A toy robot's upper arm links shoulder to elbow and is split on the plane y = 0. Design the half that serves as the left arm's front and the right arm's rear: 200,000 a year. Datum: the shoulder's spread axis, along y; x outward, z up.

- Shoulder journal: 14 mm across, from y 10.8 to 13.6. A 1 mm O-ring round it needs a flat face at y 12.8.
- Shoulder stop: 3 mm wide at radius 12.5, from 62° to 37° below outward, starting at y 10.8. The arm spreads 0 to 45° outward.
- A post 8 mm across stands at x -10.5, z 12.5; a screw tube 7.6 mm across lies on the axis.
- Shoulder's opening for the arm: from about 109° below outward to 24° above, out to y 13.2, in a wall whose inside is at least 21 mm from the axis.
- Shoulder peg: its flange, 20.5 mm across and centred at z 3, ends at x -14.8.
- Elbow: centre x 21, z -41, its axis leaning 12° inward at the top. The forearm's bore is 16.2 mm and 3.4 long, with a friction O-ring. Its stop ribs, 10.7 to 13.3 mm from the axis, allow ±90°.
- Loads: 70 N pull on the hand; 20 N inward, 141 mm below the shoulder.

Two joints at odd angles have to share one thin shell. I mould it in ABS with 1.8 mm walls, drawn straight off the seam.

The top is half a drum. Its cheek at y 12.8 has a 14.2 mm hole for the journal and a curved slot for the shoulder's stop. The inward push gives 20 x 141 = 2,820 N mm. Shared by the stops of both halves at 12.5 mm, that is 113 N each, or 21 MPa on 3 x 1.8 mm. Below, the drum swells to an 18.5 mm radius and so fills most of the shoulder's opening at every angle. Above and inward, it stays within about 11.5 mm of the axis and clears the post and the peg's flange.

The elbow end is half of a hollow spool: a 16 mm neck, a flange 20.6 mm across to carry the pull, and a lug for the forearm's ribs. The whole neck has 68 mm², so 70 N is only 1 MPa. The inward push loads it more: it acts 141 - 41 = 100 mm below the elbow, and 2,000 N mm on a section modulus of 227 mm³ is 9 MPa, still far below the 40 MPa or so at which ABS yields.

Two 2.6 mm pins reach 2.8 mm past the seam. They align the other half while it is cemented, which leaves no screw heads on a slim arm.

The part in CadQuery (millimetres):

```python
"""Upper arm pin half. It lies on the -y side of the seam, so the brief's y 12.8 is y = -12.8 here."""

import math
import cadquery as cq

WALL = 2.0
THIN = 1.5
DRAFT, CORE_DRAFT, LEAD_IN = 1.0, 0.6, 0.3
PLAY, RUN = 0.1, 0.2  # a side round a trapped piece, and across a running fit
SHOULDER_X = 76
SHOULDER_Z = 269
ELBOW_X = 97
ELBOW_Z = 228
ELBOW_TILT = 12
SPREAD = 45
UPPER_ARM = [(0.3, -15.6, 15.6, -14.3, 14.3, 2), (6, -17.2, 17.3, -14.2, 14.2, 2), (13, -19.5, 16.8, -13.6, 13.6, 2.1),  # along the elbow's axis
             (20, -21.2, 13.5, -12.4, 12.4, 2.3), (26, -22.3, 7.3, -11.8, 11.8, 2.5), (31, -22.6, -1, -11.3, 11.3, 2.5)]
ELBOW_SPOOL = (8, 3.4)
FLANGE_W = 2.3
FLANGE_T = 1.8
LUG_W = 2.6
LUG_T = 5
PEG_D = 2.6
ARM_CHEEK, JOURNAL_D, ARM_SHROUD, ARM_STOP = 12.8, 14, 18.5, (12.5, -62, -37, 3)  # stop lug: radius, two angles, width
ARM_PINS = [(14, -27), (-6.5, -8)]


def slope(degrees):
    return math.tan(math.radians(degrees))


def polar(r, degrees, about=(0, 0)):
    return about[0] + r * math.cos(math.radians(degrees)), about[1] + r * math.sin(math.radians(degrees))


def front(h):
    """The workplane that lies h in front of the seam."""
    return cq.Workplane("XZ", origin=(0, -h, 0))


def outline(corners, h, inset=0):
    """Edges through corners (u, v, radius), moved inward by inset, h in front of the seam."""
    points = [complex(*c[:2]) for c in corners]
    ways = [(b - a) / abs(b - a) for a, b in zip(points, points[1:] + points[:1])]
    bends = [way / ways[k - 1] for k, way in enumerate(ways)]
    turns = [math.atan2(bend.imag, bend.real) for bend in bends]
    sense = math.copysign(1, sum(turns))
    inward = [1j * way * complex(math.cos(turn / 2), -math.sin(turn / 2)) for way, turn in zip(ways, turns)]
    points = [p + sense * n * inset / math.cos(turn / 2) for p, n, turn in zip(points, inward, turns)]
    reaches = [max(c[2] - inset * math.copysign(1, sense * turn), 0.2) * abs(math.tan(turn / 2)) for c, turn in zip(corners, turns)]
    room = [0.97 * abs(p - points[k - 1]) / max(reaches[k] + reaches[k - 1], 1e-9) for k, p in enumerate(points)]  # two radii share an edge
    arcs = []
    for k, p in enumerate(points):
        reach = reaches[k] * min(1, room[k], room[(k + 1) % len(points)])
        arcs.append([cq.Vector(q.real, -h, q.imag) for q in (p - ways[k - 1] * reach, p + inward[k] * reach * math.tan(turns[k] / 4), p + ways[k] * reach)])
    edges = []
    for arc, following in zip(arcs, arcs[1:] + arcs[:1]):
        edges.append(cq.Edge.makeThreePointArc(*arc))
        edges.append(cq.Edge.makeLine(arc[2], following[0]))
    return edges


def pad(corners, end, inset=0, edge=0):
    """The outline drawn forward from the seam to end, narrowing by its draft, with a bevel of edge at the end."""
    bevel = end - edge
    taper = bevel * slope(DRAFT)
    levels = [(0, 0), (bevel, taper)] + [(end, taper + edge)] * bool(edge)
    rims = [outline(corners, h, inset + more) for h, more in levels]
    faces = [cq.Face.makeFromWires(cq.Wire.assembleEdges(rim)) for rim in (rims[0], rims[-1])]
    for low, high in zip(rims, rims[1:]):
        for a, b in zip(low, high):
            if a.geomType() == "LINE":
                points = [a.startPoint(), a.endPoint(), b.endPoint(), b.startPoint()]
                faces.append(cq.Face.makeFromWires(cq.Wire.makePolygon(points, close=True)))
            else:
                faces.append(cq.Face.makeRuledSurface(a, b))
    return cq.Solid.makeSolid(cq.Shell.makeShell(faces))


def stop_slot(r, first, last, d, start, end):
    """The slot for a stop of width d: free at its flanks, and meeting the stop at its ends."""
    early = math.degrees((RUN - 0.03) / r)
    first, last = first + early, last - early
    mean = (first + last) / 2

    def rim(h, half):
        return (
            front(h)
            .moveTo(*polar(r + half, first))
            .threePointArc(polar(r + half, mean), polar(r + half, last))
            .threePointArc(polar(half, last + 90, polar(r, last)), polar(r - half, last))
            .threePointArc(polar(r - half, mean), polar(r - half, first))
            .threePointArc(polar(half, first - 90, polar(r, first)), polar(r + half, first))
            .close()
            .val()
        )

    half = d / 2 + RUN
    return cq.Solid.makeLoft([rim(start, half), rim(end, half + (end - start) * slope(CORE_DRAFT))], True)


def blend(run, count):
    """Rows at even steps on curves that pass through the given rows and never overshoot them."""
    steps = [math.hypot(b[0] - a[0], max(abs(v - u) for u, v in zip(a[1:5], b[1:5]))) for a, b in zip(run, run[1:])]
    rates = [[(v - u) / h for u, v in zip(a, b)] for a, b, h in zip(run, run[1:], steps)]
    slopes = [rates[0], *([2 * p * q / (p + q) if p * q > 0 else 0 for p, q in zip(a, b)] for a, b in zip(rates, rates[1:])), rates[-1]]
    rows = []
    for i in range(count):
        s, k = i * sum(steps) / (count - 1), 0
        while k < len(steps) - 1 and s > steps[k]:
            s, k = s - steps[k], k + 1
        t, h = s / steps[k], steps[k]
        rows.append([(1 + 2 * t) * (1 - t) ** 2 * a + t * (1 - t) ** 2 * h * p + t * t * (3 - 2 * t) * b + t * t * (t - 1) * h * q
                     for a, b, p, q in zip(run[k], run[k + 1], slopes[k], slopes[k + 1])])
    return rows


def sections(skin, inset):
    """The rows of a skin, ready to loft, moved inward by inset square to the skin."""
    rows = blend(skin, 2 * len(skin))
    if not inset:
        return rows
    low, high = skin[0][0], skin[-1][0]
    fine = blend(skin, 20 * len(skin))

    def size(z, i, way):
        pairs = [(complex(a[0], way * a[i]), complex(b[0], way * b[i])) for a, b in zip(fine, fine[1:])]
        line = [p - 1j * inset * (b - a) / abs(b - a) for a, b in pairs for p in (a, b)]
        line = [line[0] - 9, *line, line[-1] + 9]
        found = [a.imag + (b - a).imag * (z - a.real) / (b - a).real for a, b in zip(line, line[1:]) if a.real <= z < b.real]
        return way * min(found)

    def moved(row):
        z = low + inset + (row[0] - low) * (high - low - 2 * inset) / (high - low)
        return [z, size(z, 1, -1), size(z, 2, 1), size(z, 3, -1), size(z, 4, 1), row[5]]

    return [moved(row) for row in rows]


def contours(skin, inset=0, draft=1.5 * DRAFT):
    """The curves of a skin in front of its seam, drafted toward the front."""
    rows = sections(skin, inset)
    low, high = rows[0][0], rows[-1][0]

    def curve(z, x0, x1, y0, y1, n):
        depth = -y0
        up, lean, step = (z - low) / (high - low), depth * slope(draft), math.pi / 16

        def at(across, out):
            u = (x0 + x1) / 2 + across * ((x1 - x0) / 2 - lean * out)
            return cq.Vector(u, -depth * out, z - (2 * up - 1) * depth * out * slope(draft * 0.5))

        rays = [(math.cos(k * step), math.sin(k * step) * (k < 16)) for k in range(17)]
        points = [at(*(t / (abs(c) ** n + s ** n) ** (1 / n) for t in (c, s))) for c, s in rays]
        tangents = [at(1, step) - at(1, 0), at(-1, 0) - at(-1, step)]
        return cq.Edge.makeSpline(points, tangents=tangents, parameters=list(range(17)), scale=False)

    return [curve(*row) for row in rows]


def chord(curve):
    return cq.Edge.makeLine(curve.startPoint(), curve.endPoint())


def half(skin, inset=0):
    """The solid in front of a skin's seam."""
    # Each curve is closed by its own half turn about its chord; the front face of the loft is the skin.
    rings = [cq.Wire.assembleEdges([c, c.rotate(c.startPoint(), c.endPoint(), 180)]) for c in contours(skin, inset)]
    face = min(cq.Solid.makeLoft(rings).Faces(), key=lambda f: f.Center().y)
    seam = [e for e in face.Edges() if abs(e.Center().y) < 1e-4]
    ends = [e for e in face.Edges() if abs(e.Center().y) >= 1e-4]
    outlines = [[e, chord(e)] for e in ends] + [seam + [chord(e) for e in ends]]
    flats = [cq.Face.makeFromWires(cq.Wire.assembleEdges(edges)) for edges in outlines]
    return cq.Solid.makeSolid(cq.Shell.makeShell([face, *flats]))


def spool(r, length, root):
    """Half of a flanged spool that hangs from z = root through a housing whose face is z = 0, with its stop lug toward +x."""
    top, bottom, rim = -length - PLAY, -length - PLAY - FLANGE_T, r + FLANGE_W
    lug = (
        cq.Workplane("XY")
        .box(FLANGE_W + LUG_W, LUG_T / 2, FLANGE_T - 0.4, centered=False)
        .translate((r, -LUG_T / 2, bottom + 0.2))
    )
    return (
        cq.Workplane("XZ")
        .polyline([(0, root), (r, root), (r, top), (rim, top - 0.1), (rim, bottom + 0.1), (r - THIN, bottom), (0, bottom)])
        .close()
        .revolve(180, (0, 0, 0), (0, -1, 0))
        .union(lug)
    )


def spool_bore(r, length, root):
    low = -length - 2 * FLANGE_T
    return cq.Workplane("XY", origin=(0, 0, low)).circle(r - THIN).extrude(root - low)


ELBOW = cq.Location((ELBOW_X - SHOULDER_X, 0, ELBOW_Z - SHOULDER_Z), (0, 1, 0), -ELBOW_TILT)  # in the upper arm


def upper_arm_skin(inset=0):
    """The bent limb, and the drum at its top whose shroud closes the shoulder's slot."""
    drum = [(*polar(ARM_SHROUD / math.cos(math.radians(28)), a), ARM_SHROUD - 0.3) for a in (-116, -60, -4)]
    drum = [(*polar(ARM_SHROUD, -145), 2.5), *drum, (*polar(ARM_SHROUD, 25), 2.5), (5, 11, 6), (-11, 11, 10), (-11, -4, 3)]
    limb = half(UPPER_ARM, inset).moved(ELBOW)
    return cq.Workplane(obj=limb).union(cq.Workplane(obj=pad(drum, ARM_CHEEK - inset, inset, edge=0.8 * (not inset))))


# The posts stand in the hollow and carry pins, which enter the back half's hollow posts.
posts = front(-2).pushPoints(ARM_PINS).circle((PEG_D + 0.5) / 2).extrude(32, taper=-CORE_DRAFT)
pins = front(0.5).pushPoints(ARM_PINS).circle(PEG_D / 2).extrude(-3.3).faces(">Y").edges().chamfer(LEAD_IN)

radius, first, last, wide = ARM_STOP

shell = (
    upper_arm_skin()
    .union(cq.Workplane(obj=spool(*ELBOW_SPOOL, 1.5).val().moved(ELBOW)))
    .cut(upper_arm_skin(WALL - 0.2).cut(posts))
    .cut(cq.Workplane(obj=spool_bore(*ELBOW_SPOOL, 4).val().moved(ELBOW)))
    .cut(front(9).circle((JOURNAL_D + RUN) / 2).extrude(6))
    .cut(cq.Workplane(obj=stop_slot(radius, first - SPREAD, last, wide, 9, 15)))
    .union(pins)
)

result = shell
```
